Two joints of a sewer robot's arm, the one at its root and the one at its head, turn on the same shaft; that makes 120 a year. Measure from the middle of the arm.

The two arm plates have their inner faces at ±50 mm, are 7 mm thick and have 12 mm bores. The shaft stands still in them and keeps them apart. Between them it runs in composite bushes, 16 mm bore and 20 mm long; at the root their outer ends are at ±47.7. A cap covers each end and bears on the plate's outer face. Its M8 screw reaches 10 mm inside that face.

In the worst case the arm's two cylinders both push at their peak and the root joint takes 3 kN, half at each plate. The joint swings slowly through less than 80°, in water with grit.

The shaft has to bear, space the plates and hold the caps, all in dirty water. I turn it from stainless 303 bar, with the journal cut in one pass on the tailstock so that both bushes run on one true cylinder.

The journal is 15.96 mm and 100 mm long. Its shoulders, 2 mm high, seat against the plates' inner faces. With 1,500 N at each plate and 15.8 mm from the plate's middle to the bush's middle, it sees 1,500 × 15.8 / 402 = 59 MPa. The bushes see 1,500 / (16 × 20) = 4.7 MPa. Both are low, which suits a joint that grit may reach.

The ends are 11.98 mm for the plate bores and stop 0.3 mm short of the outer faces. The caps therefore clamp the plates against the shoulders and not the shaft's ends.

Each end is tapped M8, 12 mm deep, which leaves room below the screw. Around the thread 2 mm of wall remains.

The part in build123d (millimetres):

```python
"""Pivot shaft."""

import math
from build123d import *

PITCH = {2: 0.4, 3: 0.5, 4: 0.7, 5: 0.8, 6: 1, 8: 1.25, 10: 1.5, 14: 2}
LEAD = 0.5  # lead-in chamfer
PLAY = 0.04  # off the shaft of a pilot or plain bearing
PLATE_Y = 50
ARM_T = 7
PIVOT_D = 16
PIVOT_END = 12
X, Y, Z = Vector(1, 0, 0), Vector(0, 1, 0), Vector(0, 0, 1)


def at(origin, z=Z, x=None):
    """The place whose z axis points along z."""
    return Location(Plane(origin, x_dir=x or (X if abs(Vector(z).X) < 0.9 else Y), z_dir=z))


def outline(*points):
    """A closed sketch. A third number rounds that corner, or chamfers it if negative; "arc" makes the point the middle of an arc."""
    spots, marks = [Vector(*p[:2]) for p in points], []
    for k, p in enumerate(points):
        here, size = spots[k], p[2] if len(p) > 2 else 0
        back, on = ((q - here).normalized() for q in (spots[k - 1], spots[(k + 1) % len(spots)]))
        if size == "arc" or not size:
            marks.append((here, size == "arc"))
        elif size < 0:
            marks += [(here - back * size, False), (here - on * size, False)]
        else:
            half = math.radians(back.get_angle(on)) / 2
            crest = here + (back + on).normalized() * (size / math.sin(half) - size)
            marks += [(here + back * (size / math.tan(half)), False), (crest, True), (here + on * (size / math.tan(half)), False)]
    edges = []
    for k, (here, middle) in enumerate(marks):
        ahead, bent = marks[(k + 1) % len(marks)]
        if middle:
            edges.append(Edge.make_three_point_arc(marks[k - 1][0], here, ahead))
        elif not bent and (ahead - here).length > 1e-6:
            edges.append(Edge.make_line(here, ahead))
    face = Face(Wire(edges))
    return face if face.normal_at().Z > 0 else -face


def turned(*points, mode=Mode.ADD):
    """Revolves a section of (diameter, z) corners about z."""
    revolve(Plane.XZ * outline(*[(p[0] / 2, *p[1:]) for p in points]), Axis.Z, mode=mode)


def sink(points, way, *steps):
    """Holes that enter at points and run along way; steps are (diameter, depth) down their wall."""
    wall = [(0, steps[0][1]), *[(d / 2, z) for d, z in steps], (0, steps[-1][1])]
    tool = Solid.revolve(Plane.XZ * outline(*wall), 360, Axis.Z)
    add([tool.moved(at(p, way)) for p in points], mode=Mode.SUBTRACT)


def tapped(points, way, d, depth, pitch=None):
    """A blind thread, with three pitches of core hole below it."""
    pitch = pitch or PITCH[d]
    core = round(d - pitch + 0.001, 1)
    sink(points, way, (d, 0), (d, depth), (core, depth), (core, depth + 3 * pitch))


SIDES = (-1, 1)

d, end = PIVOT_END - PLAY / 2, PLATE_Y + ARM_T - 0.3
with BuildPart() as shaft:
    turned((0, -end), (d, -end, -LEAD), (d, -PLATE_Y), (PIVOT_D - PLAY, -PLATE_Y, -0.2), (PIVOT_D - PLAY, PLATE_Y, -0.2), (d, PLATE_Y), (d, end, -LEAD), (0, end))
    for s in SIDES:
        tapped([(0, 0, s * end)], -s * Z, 8, 12)

result = shaft.part
```
